Between a small driving gear and the wheel that tilts a robot's wrist there is a gap to bridge. The bridging gear turns on a fixed stub.

Both neighbours have module 1 and 20° teeth: the wheel 76 teeth, its centre 77.5 mm from the stub; the driver 24 teeth, 51.5 mm away on the far side. Their teeth lie 1 to 12 mm above the floor of the gear room. The stub carries a 15 × 28 × 7 mm ball bearing, 3 to 10 mm above that floor, held by an 18 mm washer on top. The cover is at 15 mm, and the side walls are 41.5 mm from the stub's centre.

The stub is adjustable, so play can be taken out. Peak torque on the wheel is 40 N m, both ways, at about 65 rpm in grease. Yearly need: 300.

The distances call for 79 teeth: (76 + 79) / 2 = 77.5 and (24 + 79) / 2 = 51.5. The tips reach 40.5 mm, 1 mm inside the walls.

At peak the wheel's teeth carry 40 / 0.038 = 1,050 N. An idler's teeth are bent both ways in every turn. With a 10 mm face the root sees about 1,050 / (10 × 1 × 0.43) = 245 MPa, so the gear is 16MnCr5, hobbed, case hardened and ground on the flanks.

The forces from both neighbours add up to about 2.1 kN on the one bearing. To keep them from tilting it, the teeth lie from 1.5 to 11.5 mm, with their middle over the bearing's middle. The bearing's outer ring is pressed into a ground 27.99 mm seat against a 1.5 mm lip with a 24 mm hole. The seat is open at the other end, where the stub's washer goes in. The teeth are thinned by only 0.004 mm, as the stub sets the mesh.

The model, in FreeCAD:

```python
"""The idler between the driver and the wrist's wheel. The gear room's floor is at z = 62, and z runs toward the cover."""

import math
import FreeCAD as App
import Part
from FreeCAD import Vector


def polar(radius, angle):
    return Vector(radius * math.cos(math.radians(angle)), radius * math.sin(math.radians(angle)), 0)


def in_bore(bearing):
    """The N7 seat of an outer ring."""
    return bearing[1] - (0.01 if bearing[1] < 30 else 0.02)


EDGE_BREAK = 0.5
SET_BACKLASH = 0.004  # what each tooth is thinner than its half of the pitch
BEARING_6902 = (15, 28, 7)

module, teeth = 1, 79
start, end = 63.5, 73.5
shoulder = 65
radius = module * teeth / 2
tip_radius = module * (teeth + 2) / 2
bore_radius = 24 / 2
seat_radius = in_bore(BEARING_6902) / 2


def turned():
    """The blank, with its bore and its broken edges."""
    corners = [
        (bore_radius + EDGE_BREAK, start),
        (bore_radius, start + EDGE_BREAK),
        (bore_radius, shoulder - EDGE_BREAK),
        (bore_radius + EDGE_BREAK, shoulder),
        (seat_radius, shoulder),
        (seat_radius, end - EDGE_BREAK),
        (seat_radius + EDGE_BREAK, end),
        (tip_radius - EDGE_BREAK, end),
        (tip_radius, end - EDGE_BREAK),
        (tip_radius, start + EDGE_BREAK),
        (tip_radius - EDGE_BREAK, start),
    ]
    # The profile lies on -x, where the seam falls in a tooth gap
    points = [Vector(-r, 0, z) for r, z in corners]
    profile = Part.Face(Part.makePolygon(points + points[:1]))
    return profile.revolve(Vector(0, 0, 0), Vector(0, 0, 1), 360)


def toothed():
    """The outline of an involute gear of 20 degrees, whose first tooth points along x."""
    base, root, tip = radius * math.cos(math.radians(20)), radius - 1.25 * module, tip_radius + 0.05

    def flank(r, tooth, way):
        roll = [math.tan(a) - a for a in (math.radians(20), math.acos(base / r))]
        half = (math.pi * module / 2 - SET_BACKLASH) / (2 * radius) + roll[0] - roll[1]
        return polar(r, 360 * tooth / teeth + way * math.degrees(half))

    middle, edges = (root + tip) / 2, []
    for k in range(teeth):
        edges += [
            Part.Arc(flank(root, k, -1), flank(middle, k, -1), flank(tip, k, -1)).toShape(),
            Part.LineSegment(flank(tip, k, -1), flank(tip, k, 1)).toShape(),
            Part.Arc(flank(tip, k, 1), flank(middle, k, 1), flank(root, k, 1)).toShape(),
            Part.LineSegment(flank(root, k, 1), flank(root, (k + 1) % teeth, -1)).toShape(),
        ]
    return Part.Face(Part.Wire(edges))


# The toothed prism runs past both ends of the blank
teeth_prism = toothed().translated(Vector(0, 0, start - 1)).extrude(Vector(0, 0, end - start + 2))

result = turned().common(teeth_prism)
Part.show(result)
```
